- Drives the first wheel of a micro servo's gear train from the motor's shaft.
- Heights are from the pinion's lower end. The shaft is 1.0 mm thick, 0.8 mm over one flat, and ends at 1.6 mm.
- The wheel has 47 teeth of module 0.2, pressure angle 20 degrees, profile shift -0.5; tip circle 9.70 mm, root circle 8.76 mm. Its axis is 5.64 mm away and its face lies from 0.15 to 0.85 mm.
- The pinion must pass a 4.0 mm hole when the motor is fitted. Another wheel passes overhead at 2.55 mm.
- Torque 1.29 mN m stalled; up to 36,000 rpm, both ways.
- It must stay on the shaft without glue. Bores this small mould from 0.04 mm under to 0.025 mm over.
- Light grease, 0 to 50 °C, damp. 50,000 a year.

At module 0.2, centres of 5.64 mm leave room for nine teeth beside 47, with 0.04 mm over for nylon that swells. Nine teeth at 20 degrees undercut unless shifted out by about 0.47 of a module, so I shift them by 0.5, which matches the wheel. The tip circle is 2.34 mm and clears the wheel's root by 0.09 mm.

The tooth force is only 1.29 / 0.9 = 1.4 N, so plain PA6 will do, and it runs quietly at this speed.

The bore is 0.96 mm, 0.04 mm tight. When it moulds 0.025 mm over, 0.015 mm of that is left, and damp and heat, which grow plain nylon by about 0.7%, open the bore by 0.007 mm, which keeps 0.008 mm of grip at worst. A bore of 0.97 mm would have only 0.005 mm left before that growth, and so come loose: the flat would still key it against turning, but the pinion could slide up the shaft and rub on the wheel overhead. The tightest bores are stretched by 0.08 mm, or 9%: press some of those on first, to see that none splits. About 0.2 mm of wall is left under the tooth roots. A weld line there could split under the press fit, so one end is closed and gated in its middle: the plastic then flows evenly down the wall. The closed end also stops the shaft at 1.6 mm. The pinion is 2.2 mm long in all.

CAD program (CadQuery, mm):

```python
"""Motor pinion, drawn at its height in the servo: its lower end is at z = 14.95."""

from math import acos, cos, degrees, hypot, pi, radians, sin, sqrt, tan
import cadquery as cq

STAGES = [(0.2, 9, 47), (0.25, 9, 39), (0.4, 7, 23), (0.4, 7, 23)]
FORMS = [(20, 0.5, 1.35, 0.75, 0.25), (20, 0.5, 1.4, 0.7, 0.2), (25, 0.35, 1.25, 0.8, 0.15), (22.5, 0.35, 1.25, 0.7, 0.15)]
BACKLASHES = [0.05, 0.04, 0.02, 0.02]  # more where plain nylon swells, and the output feels it least
PINION_Z, PINION_L, PINION_BORE_DEPTH, PINION_PRESS = 14.95, 2.2, 1.6, 0.04  # still grips when moulded wide, damp and warm
MOTOR_SHAFT_D = 1.0
MOTOR_SHAFT_FLAT = 0.8


def level(z):
    return cq.Workplane("XY", origin=(0, 0, z))


def polar(r, angle):
    return (r * cos(radians(angle)), r * sin(radians(angle)))


def d_section(workplane, d, over_flat, press=0.0):
    """A shaft's end with its flat toward +x, or a hole that is tighter by press."""
    r = (d - press) / 2
    flat_x = over_flat - d / 2 - press / 2
    flat_y = sqrt(r**2 - flat_x**2)
    return workplane.moveTo(flat_x, flat_y).threePointArc((-r, 0), (flat_x, -flat_y)).close()


def involute_gear(workplane, module, teeth, pressure_angle, shift, addendum, dedendum, backlash, first_tooth):
    """Outline of a spur gear with round roots; first_tooth is the angle of one tooth's middle."""
    alpha = radians(pressure_angle)
    pitch_r = module * teeth / 2
    base_r, tip_r, root_r = pitch_r * cos(alpha), pitch_r + addendum * module, pitch_r - dedendum * module
    thickness = module * (pi / 2 + 2 * shift * tan(alpha)) - backlash / 2
    base_half = thickness / (2 * pitch_r) + tan(alpha) - alpha
    # The root's circle touches both flanks; where that would be under the base circle, it undercuts them from there.
    root_round = 0.0
    for _ in range(20):
        roll = acos(min(base_r / (root_r + root_round), 1))
        root_round = base_r * (pi / teeth - base_half + tan(roll) - roll)
    foot_r = hypot(base_r, max(base_r * tan(roll) - root_round, 0))
    radii = [foot_r + (tip_r - foot_r) * f for f in (0, 0.1, 0.35, 0.65, 1)]
    rolls = [acos(min(base_r / r, 1)) for r in radii]
    halves = [degrees(base_half - tan(a) + a) for a in rolls]
    step = 360 / teeth
    gear = workplane.moveTo(*polar(foot_r, first_tooth - halves[0]))
    for k in range(teeth):
        middle = first_tooth + k * step
        rising = [polar(r, middle - half) for r, half in zip(radii, halves)]
        falling = [polar(r, middle + half) for r, half in zip(radii, halves)][::-1]
        gear = (
            gear.spline(rising[1:], includeCurrent=True)
            .threePointArc(polar(tip_r, middle), falling[0])
            .spline(falling[1:], includeCurrent=True)
            .threePointArc(polar(root_r, middle + step / 2), polar(foot_r, middle + step - halves[0]))
        )
    return gear.close()


def pinion_outline(workplane, stage, toward):
    """A stage's pinion, with a tooth toward its wheel."""
    module, teeth, _ = STAGES[stage]
    angle, shift, addendum, mate_addendum, clearance = FORMS[stage]
    return involute_gear(
        workplane, module, teeth, angle, shift, addendum, mate_addendum + clearance, BACKLASHES[stage], toward
    )


pinion = pinion_outline(level(PINION_Z), 0, 0).extrude(PINION_L)
bore = d_section(level(PINION_Z), MOTOR_SHAFT_D, MOTOR_SHAFT_FLAT, PINION_PRESS).extrude(PINION_BORE_DEPTH)

result = pinion.cut(bore)
```
